This is the upper body of a small classroom robot that should look like an upturned food box and show its inside. Five a year, used indoors.

Datum: middle of the rim plane, x forward, y left, z up.

- Lid: grips a rim edge of 207 x 103 mm, corners R16, 1.5 mm thick; its inner lip is 97 mm wide and begins at x = -100.5.
- Two gear motors, 40.4 mm high and 20 mm wide, pass out through the sides at x = -42.5, z = 10.9 to 51.3.
- Behind each side, their mounting frame leans inward by 2° going up; its face is at y = ±48.0 at z = 21.
- M3 screws with 7 mm washers, 0.25 N m, axes level. Left: x = -37.5, z = 55.9 and x = -47.5, z = 6.4. Right: the two x values change places.
- Toggle with M6 bush in the roof at x = -80, y = 0; pushed with 20 N.
- A screwdriver from the right reaches a trimmer at x = 74.5, y = -16, z = 34.
- Contents stand 62 mm high; roof no higher than 72 mm.

Five clear boxes a year can't pay for a mould, so the shell is filament-printed in clear PETG. It stands on its rim, with supports only inside, where they leave the visible faces clean.

The walls are 1 mm thick and slope by 2°, to match the motor frames. The roof is 199 x 95 mm and 65 mm above the rim. Stacking ribs, four angled feet and a gate mark give it the look of a food box.

Each motor window is 41 x 20.6 mm, 0.6 mm over the case. A washer on a sloping wall would bear on one edge, so each screw gets a raised upright seat, 7.6 mm across, where the wall is 1.5 mm thick. At 0.25 N m the screw pulls about 420 N; over 29 mm² of washer that is 14 MPa.

Under the toggle the roof is 1.8 mm thick. For the same bending moment, the stress is a third of that in 1 mm. A 7 x 4.5 mm slot with a bead round it lets the screwdriver in.

The part in CadQuery (millimetres):

```python
"""Shell."""

import math
import cadquery as cq

AXLE_X = -42.5
WHEEL_R = 41.5
RIM_Z = 20.5  # the rim's height above the floor; the part itself is drawn with its rim on z = 0
SWITCH_X = -80
M3_CLEAR = 3.4
BOX_H = 65
ROOF_L, ROOF_W, ROOF_CORNER, ROOF_EDGE = 199, 95, 12, 6
DRAFT = 2
WALL = 1
FLANGE_OUT, FLANGE_T, FLANGE_R = 4, 1.5, 0.5  # the rim's flange, from the roof's outline
FLANGE_LEAD = 0.5  # lead-in on its lower edge
STACK_X, STACK_Y = 85, 32.5  # stacking ribs on the long and the short walls
STACK_W, STACK_H, STACK_PROUD, STACK_TAPER = 1.8, 29, 0.4, 0.5
FOOT_L, FOOT_W, FOOT_CORNER = 185, 81, 6  # middle line of the four angled feet
FOOT_LEG, FOOT_T, FOOT_H = 9.5, 1.5, 0.6
GATE_PAD_D, GATE_PAD_H, GATE_D, GATE_H = 9, 0.4, 3, 0.8
WINDOW_W, WINDOW_H, WINDOW_R = 20.6, 41, 1.6  # for a standard servo
SPOT_D, SPOT_T = 7.6, 0.5  # raised, upright seats under the servo screws' washers
SIDE_HOLE_X, SIDE_HOLE_Z, SIDE_HOLE_TILT = 76, 35.5, 25  # a screwdriver reaches the trimmer through it
SIDE_HOLE_L, SIDE_HOLE_W = 7, 4.5
SIDE_RIM_L, SIDE_RIM_W, SIDE_RIM_H = 10.5, 8, 0.6  # the bead round the side hole
SWITCH_HOLE = 6.2  # for an M6 x 0.75 toggle bush
SWITCH_PAD_D, SWITCH_PAD_T = 27, 0.8  # the roof is thicker under the switch, for a hard push on the lever
SERVO_L = 40.4
SERVO_AXIS = 10.1
SERVO_PITCH_L, SERVO_PITCH_W = 49.5, 10
SLOPE = math.tan(math.radians(DRAFT))
AXLE_H = WHEEL_R - RIM_Z  # above the rim
SERVO_MID = SERVO_AXIS - SERVO_L / 2
SERVO_SCREWS = [(SERVO_MID + s * SERVO_PITCH_L / 2, s * SERVO_PITCH_W / 2) for s in (-1, 1)]  # two of the four ear holes, on a diagonal


def wall_y(h):
    """Outside of a long wall, h above the rim."""
    return ROOF_W / 2 + SLOPE * (BOX_H - h)


def spot_y(h):
    """Level of the flat seat for a screw h above the rim."""
    return round(wall_y(h) + SPOT_T, 2)


def outline(grow):
    """The roof's outline, grown all round: length, width, corner radius."""
    return ROOF_L + 2 * grow, ROOF_W + 2 * grow, ROOF_CORNER + grow


def rounded(length, width, corner):
    """A rectangle with round corners."""
    return cq.Sketch().rect(length, width).vertices().fillet(corner)


def tub(inset):
    """The shell's outside, or the room at that depth inside it."""
    return (
        cq.Workplane("XY")
        .placeSketch(rounded(*outline(SLOPE * BOX_H - inset)))
        .extrude(BOX_H - inset, taper=DRAFT)
        .faces(">Z")
        .edges()
        .fillet(ROOF_EDGE - inset)
    )


def closed_box():
    """The shell without its openings, its rim on z = 0."""
    outside, room = tub(0), tub(WALL)
    rib_depth = 3
    rib_out = SLOPE * BOX_H + STACK_PROUD - rib_depth / 2
    flange = (
        cq.Workplane("XY")
        .placeSketch(rounded(*outline(FLANGE_OUT)))
        .extrude(FLANGE_T)
        .faces(">Z")
        .edges()
        .fillet(FLANGE_R)
        .faces("<Z")
        .edges()
        .chamfer(FLANGE_LEAD)
    )
    # stacking ribs
    long_wall_ribs = (
        cq.Workplane("XY")
        .rarray(2 * STACK_X, ROOF_W + 2 * rib_out, 2, 2)
        .rect(STACK_W, rib_depth)
        .extrude(STACK_H, taper=STACK_TAPER)
    )
    short_wall_ribs = (
        cq.Workplane("XY")
        .rarray(ROOF_L + 2 * rib_out, 2 * STACK_Y, 2, 2)
        .rect(rib_depth, STACK_W)
        .extrude(STACK_H, taper=STACK_TAPER)
    )
    # feet
    feet = (
        cq.Workplane("XY")
        .placeSketch(rounded(FOOT_L + FOOT_T, FOOT_W + FOOT_T, FOOT_CORNER + FOOT_T / 2))
        .extrude(FOOT_H)
        .cut(
            cq.Workplane("XY")
            .placeSketch(rounded(FOOT_L - FOOT_T, FOOT_W - FOOT_T, FOOT_CORNER - FOOT_T / 2))
            .extrude(FOOT_H)
        )
        .cut(cq.Workplane("XY").rect(FOOT_L - 2 * FOOT_LEG, ROOF_W).extrude(FOOT_H))
        .cut(cq.Workplane("XY").rect(ROOF_L, FOOT_W - 2 * FOOT_LEG).extrude(FOOT_H))
        .translate((0, 0, BOX_H))
    )
    # gate mark
    gate_pad = cq.Workplane("XY", origin=(0, 0, BOX_H)).circle(GATE_PAD_D / 2).extrude(GATE_PAD_H)
    gate = cq.Workplane("XY", origin=(0, 0, BOX_H)).circle(GATE_D / 2).extrude(GATE_H)
    switch_pad = cq.Workplane(
        obj=cq.Solid.makeCone(
            SWITCH_PAD_D / 2 - 3 * SWITCH_PAD_T,
            SWITCH_PAD_D / 2,
            SWITCH_PAD_T,
            pnt=cq.Vector(SWITCH_X, 0, BOX_H - WALL - SWITCH_PAD_T),
        )
    )
    return (
        flange.union(outside)
        .union(long_wall_ribs)
        .union(short_wall_ribs)
        .union(feet)
        .union(gate_pad)
        .union(gate)
        .cut(room)
        .union(switch_pad)
    )


box = closed_box()
bead = (
    cq.Workplane("XZ")
    .workplane(offset=wall_y(SIDE_HOLE_Z) + SIDE_RIM_H)
    .pushPoints([(SIDE_HOLE_X, SIDE_HOLE_Z)])
    .slot2D(SIDE_RIM_L, SIDE_RIM_W, -SIDE_HOLE_TILT)
    .extrude(-SIDE_RIM_H - WALL / 2)
    .faces("<Y")
    .edges()
    .fillet(2 * SIDE_RIM_H / 3)
)
shell = box.union(bead)
for side in (-1, 1):
    wall = cq.Plane(origin=(AXLE_X, 0, AXLE_H), xDir=(0, 0, -1), normal=(0, side, 0))  # as the servo lies
    for x, y in SERVO_SCREWS:
        shell = shell.union(
            cq.Workplane(wall)
            .workplane(offset=spot_y(AXLE_H - x))
            .pushPoints([(x, y)])
            .circle(SPOT_D / 2)
            .extrude(-SPOT_T - WALL / 2)
        )
    window = (
        cq.Workplane(wall)
        .center(SERVO_MID, 0)
        .rect(WINDOW_H, WINDOW_W)
        .extrude(ROOF_W)
        .edges("|Y")
        .fillet(WINDOW_R)
    )
    screw_holes = cq.Workplane(wall).pushPoints(SERVO_SCREWS).circle(M3_CLEAR / 2).extrude(ROOF_W)
    shell = shell.cut(window).cut(screw_holes)

side_hole = (
    cq.Workplane("XZ")
    .pushPoints([(SIDE_HOLE_X, SIDE_HOLE_Z)])
    .slot2D(SIDE_HOLE_L, SIDE_HOLE_W, -SIDE_HOLE_TILT)
    .extrude(ROOF_W)
)
switch_hole = (
    cq.Workplane("XY", origin=(SWITCH_X, 0, BOX_H))
    .circle(SWITCH_HOLE / 2)
    .extrude(-(2 * WALL + SWITCH_PAD_T))
)

result = shell.cut(side_hole).cut(switch_hole)
```
